This is one of the two crossed levers of a cuticle nipper: jaw, joint and handle in one. Measure x from the jaw's point, y toward its handle and z from the joint's mid-plane. The edge meets its mate along y = 0, rising from z = 2.7 at the point to 5.2 at x = 8.2 mm. The mating lever's lap, 3.5 mm thick and up to 10 mm wide, turns below z = 0 about x = 23; opened 18.4°, a facet on it must stop flat at x = 16.4, y about −2. A rivet's 3.5 mm tail is spread here, flush with the top at z = 3.5. At (71.1, 17.8) an M2 shoulder screw holds a swivelling leaf spring on the inner side, square to a line 15.5° from x. The leaf's root sweeps a 4 mm radius, and its tail, rising 12.5°, must click in 11.4 mm to either side. A 50 N squeeze at x = 83 puts 158 N on the edge. Steam at 134 °C; 60,000 a year.

The edge needs hardness and the steam needs stainless, so this is 420, hardened and tempered. At 60,000 a year I forge it, parted at z = 0 with 7° of draft on the head, then mill the working faces.

The upper 3.5 mm stays as the lap. Below it I cut room for the mating lap, with a square front shoulder at x = 16.4 so the facet lands flat. The other shoulders clear by about 1 mm, leaving the edges to close first. The pivot hole is 3.5 mm, countersunk 0.8 mm deep for the spread tail.

Blade face and hollow meet in a sharp 40° wedge.

The spring's seat is a 9.2 mm flat, which leaves 4.06 mm each way after its blends. Beyond it the handle rises 15.5° on both sides, steeper than the tail, so the tail presses. Two notches 0.25 mm deep catch it. The screw hole is tapped 3.2 mm and drilled 4.4 mm, blind, with about 1 mm of wall behind.

The model, in FreeCAD:

```python
"""Spring half."""

import FreeCAD as App
import Part
from FreeCAD import Vector
from math import atan2, cos, degrees, radians, sin, sqrt, tan

LENGTH = 110
FAR = 2 * LENGTH
BLANK = [(-2, -0.9, 0.4, 1.5, 1), (-1, -2, 1.2, 3.9, 1.6), (8, -4.8, 1.2, 6.4, 3), (13.5, -5.4, 1.2, 5, 4.6),
         (16.7, -5.6, 5.6, 4.6, 4.6), (33.5, -6.2, 6.6, 4.6, 4.6)]
DRAFT = 7
COVE = (35.3, -2.6, 6.1, 3.6, 3.6)
HANDLE = [(37.2, -0.2, 6.2, 3.3), (45, 2.5, 9.6, 3.4), (54, 7.7, 14.3, 3.8), (63, 12.8, 19.6, 4.1), (72, 16.8, 24.3, 4.3),
          (81, 18.3, 26, 4.4), (90, 19.5, 25.6, 4.2), (98, 18.7, 23.5, 3.8), (104, 16.5, 20.6, 3.1), (107.5, 14.9, 18.3, 2.3),
          (109.3, 14.5, 16.7, 1.7), (LENGTH, 15, 15.9, 0.8)]
CREST = 0.28  # the highest line, as a share of the width from the inside
GROOVE_AT, GROOVE_RING, GROOVE_R = (60.9, 12.7), 5, 0.8
SPREAD = 31  # of the flat inner face
SPRING_CROTCH = (0.9, 16)
SEAT_AT, SEAT_HALF, SEAT_R, TRACK_L = (71.1, 17.8), 4.6, 4, 15  # the flat on which the leaf's broad root turns clear, and the track that fades into the bow
SEAT_ANGLE = SPREAD / 2  # midway between inner face and track, so that the tail presses alike on both
NOTCH_R, NOTCH_DEPTH = 2, 0.25
NOTCH_ENDS = {1: (3.2, 11.2), -1: (6.3, 7.8)}  # from the seat's ends: the tail's pip clicks into the long notch at work, the short one when parked
SEAT = App.Placement(Vector(*SEAT_AT), App.Rotation(SEAT_ANGLE, 0, 90))  # x along the seat, z out of it
HALF_T = 3.5
NOSE, WAIST, NECK = (12, 4.15), (33, 5), (38.5, 7.6)  # x and half width of the sides
SWEEP_X, RISE_X, RISE_R = 14.5, 12.5, 35  # the top sweeps up to the heel, the underside rises to the point
FRONT, REAR_X = (16.4, 4.35), 33.8  # outer corner of the front shoulder; rear edge of the lap on the centre line
SLANT, GAP = 28, 1.1  # of the shoulders
STOP_SLANT = 0  # the lower front shoulder is square
LENS, SLIT = (9.6, 1.4), (13.5, 0.35)  # x and half width of the relief opening
CORNER_R = 1.7  # inside corners take the cutter's radius
POINT_Z, HEEL = 2.7, (8.2, 5.2)
RAKE = degrees(atan2(HEEL[1] - POINT_Z, HEEL[0]))
BLADE_FALL = 26.5
WEDGE, HOLLOW_L, HOLLOW_R = 40, 9.3, 2  # blade face and hollow meet in a sharp edge; the hollow runs out in a cove behind the heel
HEEL_GAP = 0.02  # the points meet first, and a squeeze shuts the edges back to the heel
TOE = degrees(atan2(HEEL_GAP / 2, HEEL[0]))
GRIND = 0.12  # stock round the cutting edge only, for the bevels to take off; all other faces are drawn at finished size
PIVOT_X = 23
TAIL_D = 3.5
SINK = 0.8
THREAD = 2
PITCH = 0.4
TAP_DEPTH, DRILL_DEPTH = 3.2, 4.4  # flat-bottomed


def quarter(start, corner, end, full):
    """A conic from start to end, tangent to the lines to the corner: an ellipse's quarter, or for a full above 1 a squarer hyperbola."""
    curve = Part.BezierCurve()
    curve.setPoles([start, corner, end])
    curve.setWeight(2, full)
    return curve.toShape()


def section(x, inner, outer, above, below, full=0.707, crest=CREST, draft=0):
    """Four quarters of ellipses about the parting; a larger full makes them squarer."""
    ridge, lean = inner + crest * (outer - inner), tan(radians(draft))
    quarters = [(inner, lean, above), (outer, -lean, above), (outer, lean, -below), (inner, -lean, -below)]
    return Part.Wire([
        quarter(Vector(x, y, 0), Vector(x, y + slope * z, z), Vector(x, ridge, z), full)
        for y, slope, z in quarters
    ])


def loft(sections, ruled=False):
    return Part.makeLoft(sections, True, ruled, False, 8)


def tangent_arc(before, start, end):
    """An arc from start to end that carries on the line from before to start."""
    chord = end - start
    lean = (start - before).normalize() + chord * (1 / chord.Length)
    middle = start + lean * (chord.Length / lean.Length ** 2)
    return Part.Arc(start, middle, end).toShape()


def extrude_both(edges, way):
    face = Part.Face(Part.Wire(edges))
    return face.translated(way * -1).extrude(way * 2)


def make_forging():
    head = [section(*row, full=3, crest=0.5, draft=DRAFT) for row in BLANK]
    handle = [section(*row, row[-1]) for row in HANDLE]
    groove = Part.makeTorus(
        GROOVE_RING, GROOVE_R,
        Vector(GROOVE_AT[0], GROOVE_AT[1], 0),
        Vector(cos(radians(SPREAD)), sin(radians(SPREAD)), 0),
    )
    return (
        loft(handle)
        .cut(groove)
        .fuse(loft([head[-1], section(*COVE, full=1.2, crest=0.45), handle[0]]))
        .fuse(loft(head, ruled=True))
    )


def side_y(x):
    return NOSE[1] + (x - NOSE[0]) * (WAIST[1] - NOSE[1]) / (WAIST[0] - NOSE[0])


def front_x(y, slant):
    return FRONT[0] + (y - FRONT[1]) * tan(radians(slant))


def rear_x(y):
    return REAR_X + y * tan(radians(SLANT))


def make_outline():
    """Sides, relief opening and inner face, seen from above; the bevels take the stock off the cutting edge."""
    heel, point = Vector(HEEL[0] - GRIND, GRIND, 0), Vector(-GRIND, GRIND, 0)
    crotch_y, root_r = SPRING_CROTCH
    corner_y, rear_y = side_y(FRONT[0] + GAP), -side_y(rear_x(-WAIST[1]))
    corner = Vector(front_x(corner_y, SLANT) + GAP, corner_y, 0)
    front = Vector(front_x(-SLIT[1], SLANT) + GAP, -SLIT[1], 0)
    slit, lens = Vector(SLIT[0], -SLIT[1], 0), Vector(LENS[0], -LENS[1], 0)
    seat_start, seat_end = (SEAT.multVec(Vector(u, 0, 0)) for u in (-SEAT_HALF, SEAT_HALF))
    root = Vector(seat_start.x - (seat_start.y - crotch_y) / tan(radians(SPREAD)), crotch_y, 0)
    crotch = Vector(rear_x(crotch_y), crotch_y, 0)
    bow = Vector(seat_end.x + TRACK_L, seat_end.y, 0)
    rear = Vector(rear_x(rear_y), rear_y, 0)
    nose, waist, neck = Vector(NOSE[0], -NOSE[1], 0), Vector(*WAIST), Vector(*NECK)
    edges = [
        *Part.makePolygon([bow, seat_end, seat_start, root, crotch, rear, nose]).Edges,
        tangent_arc(rear, nose, point),
        *Part.makePolygon([point, heel, lens, slit, front, corner, waist]).Edges,
        tangent_arc(corner, waist, neck),
        *Part.makePolygon([neck, Vector(NECK[0], FAR, 0), Vector(FAR, 0, 0), Vector(bow.x, 0, 0), bow]).Edges,
    ]
    outline = extrude_both(edges, Vector(0, 0, FAR))
    rounds = [(lens, CORNER_R), (slit, CORNER_R), (front, CORNER_R), (crotch, CORNER_R),
              (root, root_r), (seat_start, SEAT_R), (seat_end, SEAT_R)]
    for place, radius in rounds:
        nearest = min(outline.Edges, key=lambda edge: (edge.CenterOfMass - place).Length)
        outline = outline.makeFillet(radius, [nearest])
    return outline


def make_profile():
    """Top and underside of the head, seen from the side: the sweep of the top and the rise of the underside."""
    neck, sweep = Vector(NECK[0], 0, HALF_T), Vector(SWEEP_X, 0, HALF_T)
    heel = Vector(HEEL[0], 0, HEEL[1] + GRIND / 2)
    point, rise = Vector(0, 0, POINT_Z - GRIND / 2), Vector(RISE_X, 0, -HALF_T)
    chord = rise - point
    sagitta = RISE_R - sqrt(RISE_R ** 2 - chord.Length ** 2 / 4)
    middle = (point + rise) * 0.5 + Vector(-chord.z, 0, chord.x).normalize() * sagitta
    edges = [
        *Part.makePolygon([
            rise,
            Vector(NECK[0], 0, -HALF_T),
            Vector(NECK[0], 0, -FAR),
            Vector(FAR, 0, 0),
            Vector(NECK[0], 0, FAR),
            neck,
            sweep,
        ]).Edges,
        tangent_arc(neck, sweep, heel),
        *Part.makePolygon([heel, Vector(0, 0, HEEL[1]), point]).Edges,
        Part.Arc(point, middle, rise).toShape(),
    ]
    return extrude_both(edges, Vector(0, FAR, 0))


def edge_place(fall):
    """On the cutting edge, x along it, y falling toward the side of the jaw."""
    return App.Placement(Vector(0, 0, POINT_Z), App.Rotation(-TOE, -RAKE, fall))


def lap_slot(slant, wide=NECK[1]):
    """The room for the other half's lap."""
    return [(front_x(wide, slant), -wide), (front_x(SLIT[1], slant), -SLIT[1]), (SLIT[0], -SLIT[1]), (SLIT[0], wide),
            (rear_x(-wide) + GAP, wide), (rear_x(wide) + GAP, -wide)]


blade = Part.makeBox(2 * SWEEP_X, 2 * SWEEP_X, HALF_T, Vector(-SWEEP_X, -SWEEP_X, 0))
blade.Placement = edge_place(BLADE_FALL)

hollow = Part.makeBox(  # seen along its fall
    2 * (HOLLOW_L + HOLLOW_R), 2 * HALF_T, 2 * SWEEP_X,
    Vector(-HOLLOW_L - HOLLOW_R, -2 * HALF_T, -SWEEP_X),
)
hollow = hollow.makeFillet(HOLLOW_R, [edge for edge in hollow.Edges if edge.BoundBox.ZLength > SWEEP_X])
hollow.Placement = edge_place(BLADE_FALL + WEDGE + 90)

slot = [Vector(x, y, 0) for x, y in lap_slot(STOP_SLANT)]
lap = Part.Face(Part.makePolygon(slot + slot[:1])).extrude(Vector(0, 0, -2 * HALF_T))

pivot, down = Vector(PIVOT_X, 0, HALF_T), Vector(0, 0, -1)
sink_r = TAIL_D / 2 + SINK
seat_in = SEAT.Rotation.multVec(down)

# The forging as milled and ground
body = (
    make_forging()
    .common(make_outline())
    .common(make_profile())
    .cut(blade)
    .cut(hollow)
    .cut(lap)
    .cut(Part.makeCylinder(TAIL_D / 2, 2 * HALF_T, pivot, down))
    .cut(Part.makeCone(sink_r, 0, sink_r, pivot, down))
    .cut(Part.makeCylinder(THREAD / 2, TAP_DEPTH, SEAT.Base, seat_in))  # tapped hole
    .cut(Part.makeCylinder((THREAD - PITCH) / 2, DRILL_DEPTH, SEAT.Base, seat_in))
)

# Notches on the track (1) and the inner face (-1)
for way, (near, far) in NOTCH_ENDS.items():
    half_l = (far - near) / 2
    left, right = Vector(-half_l, NOTCH_R, 0), Vector(half_l, NOTCH_R, 0)
    left_tip, right_tip = Vector(-half_l - NOTCH_R, 0, 0), Vector(half_l + NOTCH_R, 0, 0)
    notch = Part.Face(Part.Wire([
        tangent_arc(right, left, left_tip),
        Part.LineSegment(left, right).toShape(),
        tangent_arc(left, right, right_tip),
        Part.LineSegment(right_tip, left_tip).toShape(),
    ])).revolve(Vector(0, 0, 0), Vector(1, 0, 0), 360)
    face = SEAT * App.Placement(Vector(way * SEAT_HALF, 0, 0), App.Rotation(Vector(0, 1, 0), -way * SEAT_ANGLE))
    middle = App.Placement(Vector(way * (near + far) / 2, 0, NOTCH_R - NOTCH_DEPTH), App.Rotation())
    notch.Placement = face * middle
    body = body.cut(notch)

result = body
Part.show(result)
```
